- The outward half of a toy robot's right forearm. Together with its inner half it shows an armoured forearm, a fist and a gun.
- Datum: the elbow axis and the seam plane, with the arm hanging.
- Upper arm: 16.4 mm wide, with a round end of 8.2 mm radius, and its face 7.6 mm from the seam. A 5 mm spigot stands on it and ends 10.7 mm from the seam.
- A rubber ring, 1.5 mm thick, lies round the spigot. It must be squeezed enough to hold the forearm in any pose.
- The elbow bends forward from 0 to 90°, with a firm stop at both ends. The upper arm has a lug for this, 2.2 mm wide, reaching 10 mm below the axis and 5.2 mm from the seam.
- Inner half: 2.1 mm sockets at 18 and 48 mm below the axis, and at 80 mm below, 30 mm ahead.
- Reach: no more than 120 mm below the elbow.
- Handled roughly, dropped in its carton from 1 m. Nothing is fired.
- Quantity: 60,000 a year.

A separate gun would need its own mould, a joint and cement. Here forearm, fist and gun are one ABS half shell with 1.5 mm walls, so the barrel can't come loose in the parcel. All detail faces outward and leaves a two-plate mould. Silver paint covers the outside, and the pivot stays bare.

The cheek's inner face is 8.8 mm from the seam. That leaves the ring 1.2 mm and squeezes it by a fifth. The bore is 5.2 mm and blind, so the elbow shows a closed, raised boss.

The fork's floor lies 8.24 mm below the axis. It clears the arm's round end, and at 90° the arm's flank lands on it. At 0° a rib inside, 1.14 mm ahead of the centre line, meets the lug.

Three 1.8 mm pegs align the halves before they are cemented. One sits far out in the barrel, where the halves could otherwise slip sideways in the wet cement. The muzzle ends 108.4 mm below the elbow. Its 3.2 mm hole is for looks, and goes through the 1.5 mm end wall into the hollow barrel.

CAD program (CadQuery, mm):

```python
"""Right forearm outer."""

import math
import cadquery as cq

WALL = 1.5
DRAFT = 1.5  # outer walls, degrees
FINE_DRAFT = 0.6  # ribs, bosses and bores
END_DRAFT = 1.0  # floors and lids
PLAY = 0.2  # on the diameter of moulded pivots
PEG_D, PEG_L, PEG_POST = 1.8, 2.6, 3.2
ARM_R = 8.2
SPIGOT_D = 5
CHEEK_H = 10.3
STOP_X, STOP_Y = 1.1, -10  # lug under the elbow, which stops the arm when it is straight
GAUNTLET = [(-34, -11.5, 12, 9.2, 5), (-22, -12.2, 13, 9.6, 5), (-9.6, -12.6, 13.4, 10, 5)]
FIST = [(-56, -8.5, 11, 6.4, 4), (-53.5, -11.6, 14, 9.2, 4.6), (-47, -13, 15, 10.8, 5), (-41, -12.4, 14, 10.2, 5), (-35.5, -10.8, 11, 8.4, 4.6), (-30, -9.5, 10, 7.6, 4.4)]
FORK_TOP = (5.2, 9.6)  # rear ledge and cheek
FOREARM_PEGS = [(0, -18), (0, -48), (30, -80)]
MUZZLE = (29, -108.4)


def tan(degrees):
    return math.tan(math.radians(degrees))


def bisect(values, x):
    """How many of the rising values are not above x."""
    return sum(v <= x for v in values)


def running(steps):
    """The running total of the steps, from 0."""
    totals = [0]
    for step in steps:
        totals.append(totals[-1] + step)
    return totals


def between(x0, x1, y0, y1):
    return [(x0, y0), (x1, y0), (x1, y1), (x0, y1)]


def around(x, y, wide, high):
    return between(x - wide / 2, x + wide / 2, y - high / 2, y + high / 2)


def outline(points, radius=0.0, inset=0.0, z=0.0):
    """The edges of a polygon with round corners (a third number is a corner's own radius), moved in by inset."""
    corners, wire = [cq.Vector(p[0], p[1], z) for p in points], []
    sense = math.copysign(1, sum(a.cross(b).z for a, b in zip(corners, corners[1:] + corners[:1])))
    for k, corner in enumerate(corners):
        come, go = (corner - corners[k - 1]).normalized(), (corners[(k + 1) % len(corners)] - corner).normalized()
        turn = math.atan2(come.cross(go).z, come.dot(go))
        corner = corner + cq.Vector(0, 0, sense).cross(come + go) * (inset / (1 + come.dot(go)))
        r = points[k][2] if len(points[k]) > 2 else radius
        r = r and max(r - inset * sense * math.copysign(1, turn), 0.3)
        reach = r * math.tan(abs(turn) / 2)
        wire.append((corner - come * reach, corner + (go - come).normalized() * (r / math.cos(turn / 2) - r) if r else None, corner + go * reach))
    edges = []
    for (start, crown, end), following in zip(wire, wire[1:] + wire[:1]):
        if crown is not None:
            edges.append(cq.Edge.makeThreePointArc(start, crown, end))
        if (following[0] - end).Length > 1e-6:
            edges.append(cq.Edge.makeLine(end, following[0]))
    return edges


def drafted_side(low, high):
    """The plane or cone between two matching edges of an outline."""
    a, b, c, d = low.startPoint(), low.endPoint(), high.endPoint(), high.startPoint()
    if low.geomType() == "LINE":
        return cq.Face.makeFromWires(cq.Wire.makePolygon([a, b, c, d], close=True))
    foot = low.arcCenter()
    top = cq.Vector(foot.x, foot.y, d.z)
    axis = (a - foot).cross(b - foot).normalized()
    angle = math.degrees(low.Length() / (a - foot).Length)
    wedge = cq.Solid.revolve(cq.Wire.makePolygon([foot, a, d, top], close=True), [], angle, foot, foot + axis)
    return next(f for f in wedge.Faces() if f.geomType() == "CONE")


def prism(points, z0, z1, radius=0.0, taper=DRAFT, inset=0.0, edge=0.0):
    """The outline at z0, drawn to z1 and narrowing on the way by taper (negative: widening); edge rounds the upper end."""
    near = outline(points, radius, inset, z0)
    far = outline(points, radius, inset + abs(z1 - z0) * tan(taper), z1)
    ends = [cq.Face.makeFromWires(cq.Wire.assembleEdges(edges)) for edges in (near, far)]
    sides = [drafted_side(low, high) for low, high in zip(near, far)]
    solid = cq.Solid.makeSolid(cq.Shell.makeShell(ends + sides))
    return solid.fillet(edge, solid.faces(">Z").Edges()) if edge else solid


def lump(points, high, radius=0.0, edge=1.0, inset=0.0):
    """A drafted block on the parting plane with a round top edge; with inset, the room inside it."""
    kept = lambda r: r if r - inset > 0.6 else 0
    return prism([(*p[:2], kept(p[2] if len(p) > 2 else radius)) for p in points], -0.7 - inset / 5, high - inset, 0, DRAFT, inset, kept(edge) and edge - inset)


def post(at, z0, z1, d):
    """A round pin along Z: d across at z0, and widening toward z1."""
    high = z1 - z0
    return cq.Solid.makeCone(d / 2, d / 2 + high * tan(FINE_DRAFT), high, cq.Vector(at[0], at[1], z0), cq.Vector(0, 0, 1))


def turned(profile, origin=(0, 0, 0), along=(0, 1, 0), seam=(0, 0, -1)):
    """A solid of revolution; the profile is (radius, distance along the axis[, corner radius])."""
    start, way = cq.Vector(origin), cq.Vector(along)
    plane = cq.Plane(origin, xDir=seam, normal=cq.Vector(seam).cross(way))
    wire = cq.Wire.assembleEdges(outline(profile)).moved(cq.Location(plane))
    return cq.Solid.revolve(wire, [], 360, start, start + way)


def group(solids):
    return cq.Workplane("XY").newObject(solids)


def row_at(rows, y):
    """The row at y, on curves that pass through the given rows and never overshoot them."""
    k = min(max(bisect([r[0] for r in rows], y) - 1, 0), len(rows) - 2)
    rate = lambda i, c: (rows[i + 1][c] - rows[i][c]) / (rows[i + 1][0] - rows[i][0])

    def slope(i, c):
        p, q = rate(max(i - 1, 0), c), rate(min(i, len(rows) - 2), c)
        return 2 * p * q / (p + q) if p * q > 0 else 0

    h = rows[k + 1][0] - rows[k][0]
    t = min(max((y - rows[k][0]) / h, 0), 1)
    return [(1 + 2 * t) * (1 - t) ** 2 * rows[k][c] + t * (1 - t) ** 2 * h * slope(k, c) + t * t * (3 - 2 * t) * rows[k + 1][c] + t * t * (t - 1) * h * slope(k + 1, c)
            for c in range(1, len(rows[0]))]


def arch(y, x0, x1, high, fullness, lean, skirt):
    """A section across Y: a superellipse over x0 to x1 that leans in by the draft and reaches skirt under the parting."""
    middle, half, rise = (x0 + x1) / 2, (x1 - x0) / 2 + skirt * tan(DRAFT), high + skirt
    slant = min(rise * tan(DRAFT), 0.6 * half)
    ups = [(abs(math.sin(k * math.pi / 200)) ** (2 / fullness) if 0 < k < 200 else 0, math.cos(k * math.pi / 200)) for k in range(201)]
    fine = [(middle + (half - slant * up) * math.copysign(abs(c) ** (2 / fullness), c), rise * up - skirt) for up, c in ups]
    run = running(math.dist(a, b) for a, b in zip(fine, fine[1:]))
    spots = [(bisect(run, s := run[-1] * k / 12) - 1, s) for k in range(1, 12)]
    picked = [fine[0], *([u + (v - u) * (s - run[i]) / (run[i + 1] - run[i]) for u, v in zip(fine[i], fine[i + 1])] for i, s in spots), fine[-1]]
    points = [cq.Vector(x, y + lean * z, z) for x, z in picked]
    ways = [cq.Vector(-slant, way * rise * lean, way * rise).normalized() * (run[-1] / 12) for way in (1, -1)]
    curve = cq.Edge.makeSpline(points, tangents=ways, parameters=[float(k) for k in range(13)], scale=False)
    return cq.Wire.assembleEdges([curve, cq.Edge.makeLine(points[-1], points[0])])


def hull(rows, inset=0.0):
    """A smooth half body along Y through rows (y, x0, x1, height, fullness), with drafted ends. inset gives the room inside, a negative one a raised skin."""
    start, end, table = rows[0][0] + inset, rows[-1][0] - inset, []
    pick, sign = (min if inset > 0 else max), math.copysign(1, inset)
    for k in range(121):
        y = start + (end - start) * k / 120
        near = [(row_at(rows, y + inset * j / 6), sign * abs(inset) * math.sqrt(1 - (j / 6) ** 2)) for j in (range(-6, 7) if inset else [0])]
        x0, x1, high = (way * pick(way * row[c] - less for row, less in near) for c, way in enumerate((-1, 1, 1)))
        if min(x1 - x0, 2 * high) > 2.4:
            table.append((y, x0, x1, high, row_at(rows, y)[3]))
    run = running(math.hypot(b[0] - a[0], max(abs(v - u) for u, v in zip(a[1:4], b[1:4]))) for a, b in zip(table, table[1:]))
    count, sections = 2 * len(rows), []
    for k in range(count):
        s = run[-1] * k / (count - 1)
        i = min(bisect(run, s) - 1, len(run) - 2)
        row = [u + (v - u) * (s - run[i]) / (run[i + 1] - run[i]) for u, v in zip(table[i], table[i + 1])]
        sections.append(arch(*row, tan(END_DRAFT) * (1 - 2 * (row[0] - start) / (end - start)), 0.7 + inset / 5))
    return cq.Solid.makeLoft(sections)


def relief(rows, high, points, radius=0.0):
    """A raised panel that follows the body's surface."""
    return hull(rows, -high).intersect(prism(points, -0.2, max(r[3] for r in rows) + high + 1, radius, FINE_DRAFT))


def rib(points, edge, root=40):
    """A rib inside a shell; it thickens from its edge toward the wall."""
    return prism(points, edge, root, taper=-FINE_DRAFT)


def pegs(places):
    return [turned([(0, -PEG_L), (PEG_D / 2 - 0.3, -PEG_L), (PEG_D / 2, 0.5 - PEG_L), (PEG_D / 2, 0.5), (0, 0.5)], (*at, 0), (0, 0, 1), (1, 0, 0)) for at in places]


def forearm_form(inset):
    ledge, cheek = FORK_TOP
    fork = [(-12.4, -13), (11.6, -13), (11.6, -5, 3), (5.5, cheek, 5), (-5, cheek, 4), (-7.6, ledge), (-12.4, ledge, 0.8)]
    return [
        lump(fork, CHEEK_H, 0, 0.9, inset),
        hull(GAUNTLET, inset),
        hull(FIST, inset),
        # the silver gun is moulded with the right forearm
        lump([(3, -28.2), (27, -33), (36, -42), (36, -57.5), (3, -53.5)], 7.2, 1.6, 1.2, inset),
        lump([(19, -52), (33, -52), (33, -100.8), (24, -100.8)], 3.5, 1.2, 0.8, inset),
        lump([(25, -51), (35, -51), (35, -101), (27, -101)], 4.7, 1.2, 0.8, inset),
        lump(between(24.8, 33.2, MUZZLE[1], -95), 3.9, 1, 0.6, inset),
    ]


def fork_opening():
    """Room for the upper arm; its floor stops the elbow when it is bent."""
    return prism(between(-ARM_R - 0.3, 20, -ARM_R - 0.04, 14), -1, CHEEK_H - WALL, taper=FINE_DRAFT)


def elbow_bore():
    return cq.Solid.makeCylinder((SPIGOT_D + PLAY) / 2, CHEEK_H + 1.2 - 5, cq.Vector(0, 0, 5), cq.Vector(0, 0, 1))


def muzzle_bore():
    x, end = MUZZLE
    return turned(between(0, 1.6, end - 1, end + 3), (x, 0, 0))


# the elbow's stop, and the posts of the pegs
inside = [rib(between(STOP_X + 0.04, 13, STOP_Y - 0.3, -ARM_R - 0.1), 0, 12), *[post(at, 0, 40, PEG_POST) for at in FOREARM_PEGS]]
room = cq.Workplane("XY").union(group(forearm_form(WALL)), clean=False).cut(group(inside), clean=False)

shell = cq.Workplane("XY").union(group(forearm_form(0)))
shell = shell.union(group([lump([(-4.6, -8), (4.6, -8), (4.4, 4.6, 4.2), (-4.4, 4.6, 4.2)], CHEEK_H + 3, 1, 0.6)]))  # elbow bearing
shell = shell.union(group([relief(FIST, 1, around(x, FIST[0][0] + 4.1, 4.2, 5), 1.6) for x in (-5.4, -0.6, 4.2, 9)]))  # knuckles
shell = shell.union(group([turned([(0, CHEEK_H + 2.6), (3.2, CHEEK_H + 2.6), (3, CHEEK_H + 4.1, 0.9), (0, CHEEK_H + 4.1)], (0, -3.8, 0), (0, 0, 1), (1, 0, 0))]))  # button on the elbow
shell = shell.union(group([relief(GAUNTLET, 1.3, between(-6, 6, -20, -12.5), 0.8)]))  # machinery on both flanks
shell = shell.union(group([relief(GAUNTLET, 0.8, between(-4, 8, -31.5, -21.4), 0.8), relief(GAUNTLET, 1.8, between(-2, 3, -29, -23.4), 0.8)]))
shell = shell.union(group([turned([(0, -56), (1.9, -56), (1.9, -82), (1.5, -82.4), (1.5, -89), (2.3, -89), (2.3, -92, 1), (0, -92)], (30, 0, 4.3))]))  # rod along the barrel
shell = shell.union(group([turned([(0, 6.5), (4.8, 6.5), (4.4, 10, 1), (2.2, 10), (2, 8.8), (0, 8.8)], (28, -46, 0), (0, 0, 1), (1, 0, 0))]))  # drum
shell = shell.union(group([lump(around(x, y, 12, 2.4), 8.4, 1, 0.6) for x, y in ((21, -37.4), (27, -53.6))]))  # ribs beside it
shell = shell.union(group([lump(between(29, 32.6, -107.4, -94), 5.8, 1, 0.8)]))  # side piece of the muzzle
shell = shell.union(group([lump(between(-11.2, -8.4, -19.4, -9.4), 11, 1.2, 1.1), lump(between(-10.4, -8.2, -32.6, -18), 9.9, 0.8, 0.6)]))  # ram and its rod on the rear corner
shell = shell.union(group([relief(FIST, 1.9, around(-4.5, -45.5, 10, 6), 1.6)]))  # plate on the back of the hand

shell = shell.intersect(cq.Workplane("XY").box(300, 300, 100, centered=(True, True, False)))
shell = shell.cut(room)
shell = shell.cut(group([fork_opening(), elbow_bore()]))
shell = shell.cut(group([muzzle_bore()]))
shell = shell.union(group(pegs(FOREARM_PEGS)))

result = shell
```
